- Two flight-controller boards with motion sensors share this carrier, which keeps rotor vibration of 41 to 48 Hz and above away from them.
- Datum: centre of the surrounding case, mm.
- Below: four silicone dampers, 9 in diameter, with M3 threads at (±66, ±17).
- Above: the boards, each 54 × 66, centred at X = ±38, on M3 standoffs 6 in diameter at X = ±15 and ±61, Y = ±29.
- Leads come up through the middle and go to both boards.
- The case is 168 × 86 inside, with columns 11 in diameter at (±79, ±38). The carrier must be free to sway without touching it.
- The boards are live underneath.
- 100 a year.

The carrier has to hold both boards in one plane and stay clear of everything but its dampers. It is routed from 2 mm phenolic laminate, which doesn't conduct under the live boards.

At 144 × 68 mm it just surrounds its holes: 3.3 mm of material remains outside the standoff holes and 4.3 mm outside the damper holes. That leaves 12 mm to the case's end walls and 9 mm to its sides. The corners have a radius of 5 mm and stay 4.5 mm from the columns, which is the least room to sway.

The boards leave a gap of 22 mm between them. A 19 mm eye in the middle lies within that gap, so leads rise through it straight between the boards. All twelve screw holes are 3.4 mm.

The model, in build123d:

```python
"""Sensor plate."""

from build123d import *

M3_CLEAR = 3.4
CONTROLLER_HOLES = (46, 58)
CONTROLLER_U = 38
SENSOR_PLATE, SENSOR_EYE_D = (144, 68, 2), 19
DAMPERS = (132, 34)
CUT = Mode.SUBTRACT


def corners(size):
    return [(x * size[0] / 2, y * size[1] / 2) for x in (-1, 1) for y in (-1, 1)]


CONTROLLER_POSTS = [(s * CONTROLLER_U + u, v) for s in (-1, 1) for u, v in corners(CONTROLLER_HOLES)]

with BuildPart() as plate:
    with BuildSketch():
        RectangleRounded(*SENSOR_PLATE[:2], 5)
        Circle(SENSOR_EYE_D / 2, mode=CUT)
        with Locations(*CONTROLLER_POSTS, *corners(DAMPERS)):
            Circle(M3_CLEAR / 2, mode=CUT)
    extrude(amount=SENSOR_PLATE[2])

result = plate.part
```
